A quadcopter needs an upper cover that sheds light rain and sun and lets satellite signals through; 100 a year, with heights taken from the plane of the arms' axes and plan positions from the centre. It must clear a battery 170 wide and 68 long with its top at 89 mm, a 50 mm receiver centred 78 mm ahead whose top is at 109 mm, its edge rounded by 5 mm, and 381 mm propellers on a 480 mm square, turning at 66 to 78 mm. It laps over a lower shell that ends at 1 mm, 119.5 mm to the sides and rear and 133.5 mm to the front, closes round 27 mm foam collars on four diagonal arms, and is held by M3 thumb screws in 5 mm bushes at 23 mm height: one 134 mm ahead, one 120 mm behind, and two 104 mm to the sides and 50 mm behind.

ASA stands sunlight unpainted and passes radio waves. For 100 covers a year I vacuum form it over one raised tool, then trim the rim and rout the openings.

Forming asks for draft and soft corners, so the lower walls lean about 3.7 degrees and the plan's corners have 22 mm radii. The finished wall is 1.2 mm. The plan is an octagon, 244 x 258 mm at the rim, with one flat side square to each arm.

Only the receiver needs the full height, so it gets its own dome of 41 mm radius, which clears it by about 6.5 mm. The rest of the roof stays low, about 2 mm over the battery's rear corners, and falls 3.5 degrees to the rear to drain.

The rim lies 3 mm below the arms' axes, which gives a 4 mm lap over the lower shell. Its 25 mm notches are open downward, so the cover lifts straight off, and they squeeze the collars tight. A 6 mm hole in the dome takes a vent plug.

The part in build123d (millimetres):

```python
"""Canopy. The origin is on the centre line at the rim, 3 mm below the arms' axes; the front points to -y.

The heights below are counted from the ground, where the arms' axes lie at 334.
"""

import functools
import math
from build123d import *

ARM_Z = 334
ARMS = {"front left": 225, "front right": 315, "rear right": 45, "rear left": 135}
COLLAR_L = 10
COLLAR_AT = 103.5
NOTCH_D = 25  # canopy and hull squeeze the collar's foam by about 30%
CANOPY_ROWS = [(331, 122, 136, 122, 156, 22), (370, 119.5, 133.5, 119.5, 152.5, 22), (396, 112, 131, 111, 147, 22), (405, 106, 128, 104, 142, 20)]
ROOF_ROWS = [(423.5, 104.5, 126.5, 100, 140, 20), (427, 103.5, 125.5, 99, 138.5, 19), (428.5, 100.5, 122.5, 96, 134.5, 16)]
CROWN_ROWS = [(427.5, 80, 54, 88, 112, 12), (431.5, 74, 48, 82, 103.5, 9)]
ROOF_SLOPE = 3.5  # the roof falls toward the tail
DOME_Y, DOME_Z, DOME_R = -78, 418, 41
CANOPY_WALL = 1.2
VENT_D, VENT_RISE, VENT_TURN = 6, 33, 19  # the vent's place on the dome, as angles
THUMB_Z, THUMB_OFFSET, THUMB_ANGLES = 357, 38, (45, 90, 135, 270)  # one at the tail, one beside each rear arm, one behind the nose
SHOE_HOLE = 5.1


def sin(degrees):
    return math.sin(math.radians(degrees))


def cos(degrees):
    return math.cos(math.radians(degrees))


def turned(x, y, degrees):
    return x * cos(degrees) - y * sin(degrees), x * sin(degrees) + y * cos(degrees)


def mirrored(half):
    """A closed outline from its right half."""
    return [*half, *[(-x, y) for x, y in reversed(half)]]


def rounded(corners, radius):
    face = Face(Wire.make_polygon(corners))
    return face.fillet_2d(radius, face.vertices())


def plan(side, front, rear, diagonal, radius):
    """The body's eight-sided plan, with an arm on each diagonal side."""
    return rounded(mirrored([(diagonal - front, -front), (side, side - diagonal), (side, diagonal - side), (diagonal - rear, rear)]), radius)


RIM_Z = CANOPY_ROWS[0][0]
PLAN_SCALES = (1, 1, 1, math.sqrt(2))  # of side, front, rear and diagonal


def inside(rows, wall):
    """The rows of a shell's inner face: each side moves in by the wall, square to its slope."""
    result = []
    for k, (z, *sizes, radius) in enumerate(rows):
        spans = [(a, b) for a, b in zip(rows, rows[1:])][max(k - 1, 0):k + 1]
        leans = [[math.atan((b[i] - a[i]) / scale / (b[0] - a[0])) for a, b in spans] for i, scale in enumerate(PLAN_SCALES, 1)]
        rise = wall * math.sin(sum(leans[0]) / 2) / math.cos((leans[0][0] - leans[0][1]) / 2) if len(spans) == 2 else 0  # the mitre at a knuckle
        sizes = [size + scale * sum(rise * math.tan(a) - wall / math.cos(a) for a in lean) / len(lean) for size, scale, lean in zip(sizes, PLAN_SCALES, leans)]
        result.append((z + rise, *sizes, radius - wall))
    return result


def longer(row, neighbour, length):
    """The row that carries a shell's wall on past its rim."""
    return tuple(a + (a - b) * length / abs(row[0] - neighbour[0]) for a, b in zip(row, neighbour))


@functools.cache
def canopy_body(wall=0, skirt=0):
    """The canopy as a solid; with a wall, the room inside it."""
    sides = inside([*CANOPY_ROWS, ROOF_ROWS[0]], wall)[:-1]
    if skirt:
        sides[0] = longer(sides[0], sides[1], skirt)

    def roof(row, drop, inset):
        z, side, front, rear, diagonal, radius = row
        return Pos(0, 0, z - RIM_Z - wall * drop) * Rot(-ROOF_SLOPE, 0, 0) * plan(side - wall * inset, front - wall * inset, rear - wall * inset, diagonal - wall * inset * math.sqrt(2), radius - wall * inset)

    with BuildPart() as body:
        loft([*(Pos(0, 0, z - RIM_Z) * plan(*sizes) for z, *sizes in sides), *map(roof, ROOF_ROWS, (0.2, 0.7, 1), (1, 0.7, 0.2))], ruled=True)
        loft([roof(row, 1, 0.3) for row in CROWN_ROWS], ruled=True)
        with Locations((0, DOME_Y, DOME_Z - RIM_Z)):
            Sphere(DOME_R - wall, rotation=(0, 90, 0))
    return body.part


def wall_seat(angle, offset, size, scale):
    """A frame on the canopy's outer wall at the thumb screws' height, z pointing out."""
    low, high = CANOPY_ROWS[:2]
    slope = (low[size] - high[size]) / scale / (high[0] - low[0])
    return Rot(0, 0, angle) * Pos(low[size] / scale - slope * (THUMB_Z - low[0]), offset, THUMB_Z) * Rot(0, 90 - math.degrees(math.atan(slope)), 0)


THUMB_SEATS = [wall_seat(angle, *side) for angle, side in zip(THUMB_ANGLES, ((-THUMB_OFFSET, 4, math.sqrt(2)), (0, 3, 1), (THUMB_OFFSET, 4, math.sqrt(2)), (0, 2, 1)))]
VENT_SEAT = Pos(0, DOME_Y, DOME_Z) * Rot(0, 0, VENT_TURN - 90) * Rot(0, 90 - VENT_RISE, 0) * Pos(0, 0, DOME_R)


def arm_notches(z, way):
    """The four notches that close round the arm collars, open toward way."""
    with BuildPart(mode=Mode.PRIVATE) as notches:
        for angle in ARMS.values():
            with BuildSketch(Plane(origin=(*turned(COLLAR_AT - COLLAR_L, 0, angle), z), x_dir=(*turned(0, 1, angle), 0), z_dir=(*turned(1, 0, angle), 0))):
                Circle(NOTCH_D / 2)
                with Locations((0, way * NOTCH_D / 4)):
                    Rectangle(NOTCH_D, NOTCH_D / 2)
            extrude(amount=3 * COLLAR_L)
    return notches.part


with BuildPart() as canopy:
    add(canopy_body())
    add(canopy_body(CANOPY_WALL, 2), mode=Mode.SUBTRACT)
    add(arm_notches(ARM_Z - RIM_Z, -1), mode=Mode.SUBTRACT)
    with Locations(*[Pos(0, 0, -RIM_Z) * seat for seat in THUMB_SEATS]):
        Cylinder(SHOE_HOLE / 2, 6, mode=Mode.SUBTRACT)
    with Locations(Pos(0, 0, -RIM_Z) * VENT_SEAT):
        Cylinder(VENT_D / 2, 6, mode=Mode.SUBTRACT)

result = canopy.part
```
